A laboratory balance sits in a closed box under a robot's deck, away from the cooling fan's air. This part is the box's front and left wall. Datum: the balance's axis, x right, y to the rear, z = 0 on the box's floor.

- It stands on the floor plate, with an airtight joint.
- The rear and right wall has inner faces at y = 198 and x = 138. Meet them at x = -58 and y = -90.
- The deck's underside is at z = 202; a foam strip between is squeezed to 2.7.
- Inside, clear a round block of radius 85, an ioniser out to x = -92 within y = ±17, and an actuator out to x = -52 from y = 64 to 99.
- Outside, stay within a casing of 412 inner radius about (157, 272), and clear a cased unit whose edge is at x = -78 from y = 169 back. Clear also a sensor and two nuts that hang from the deck and reach in to x = -68 from y = 80 back.
- No load but handling. 25 a year.

The wall only has to be tight, so it is one strip of 2 mm 5052, which bends and welds well. It is cut by laser to 202 - 2.7 = 199.3 mm high.

A square front corner at (-104, -92) would lie 448 mm from the casing's centre, outside its 412 mm. So the corner is rolled to 110 mm inside radius, which brings the wall to 405 mm and leaves 7 mm.

The curve still clears the ioniser's front corner by 3 mm. Behind the ioniser two bends of about 54° step the wall in from x = -102 to x = -58. The slope passes the round block by 9 mm, and the outer face then clears the cased unit by 18 mm, and what hangs from the deck by 8 mm. The inside bend radius is 4 mm, twice the thickness. Both ends are plain edges that butt against the other wall, so the seams can be welded from outside.

CAD program (CadQuery, mm):

```python
"""Tub front."""

import cadquery as cq

POST_H = 208
GASKET_SQUEEZED = 2.7  # foam strip, between the deck and the box's walls

# the inside, from the balance's axis
TUB_LEFT, TUB_RIGHT = -102, 138
TUB_FRONT, TUB_BACK = -90, 198
TUB_R = 110
TUB_STEP = ((-102, 42), (-58, 74))
TUB_WALL = 2
TUB_BEND = 4
TUB_FLOOR = 6


def outline(points):
    """A face through (x, y) corners; a third number rounds that corner."""
    corners = [p[:2] for p in points]
    sketch = cq.Sketch().polygon([*corners, corners[0]])
    for x, y, radius in (p for p in points if len(p) == 3):
        sketch = sketch.reset().vertices(cq.selectors.NearestToPointSelector((x, y, 0))).fillet(radius)
    return sketch.reset()


def strip(path, t):
    """The section of a bent sheet: its thickness lies left of the path, and a third number is a bend's inside radius."""
    ways = [(cq.Vector(*b[:2]) - cq.Vector(*a[:2])).normalized() for a, b in zip(path, path[1:])]
    near, far = [], []
    for p, a, b in zip(path, [ways[0], *ways], [*ways, ways[-1]]):
        across = cq.Vector(-a.y - b.y, a.x + b.x) * (t / (1 + a.dot(b)))
        left = a.cross(b).z > 0
        near.append((p[0], p[1], *[r + t * left for r in p[2:]]))
        far.append((p[0] + across.x, p[1] + across.y, *[r + t * (not left) for r in p[2:]]))
    return near + far[::-1]


TUB_H = POST_H - GASKET_SQUEEZED
TUB_FRONT_PATH = [
    (TUB_RIGHT, TUB_FRONT),
    (TUB_LEFT, TUB_FRONT, TUB_R),
    *[(*p, TUB_BEND) for p in TUB_STEP],
    (TUB_STEP[1][0], TUB_BACK),
]

wall = (
    cq.Workplane("XY")
    .placeSketch(outline(strip(TUB_FRONT_PATH, TUB_WALL)))
    .extrude(TUB_H - TUB_FLOOR)
)

result = wall
```
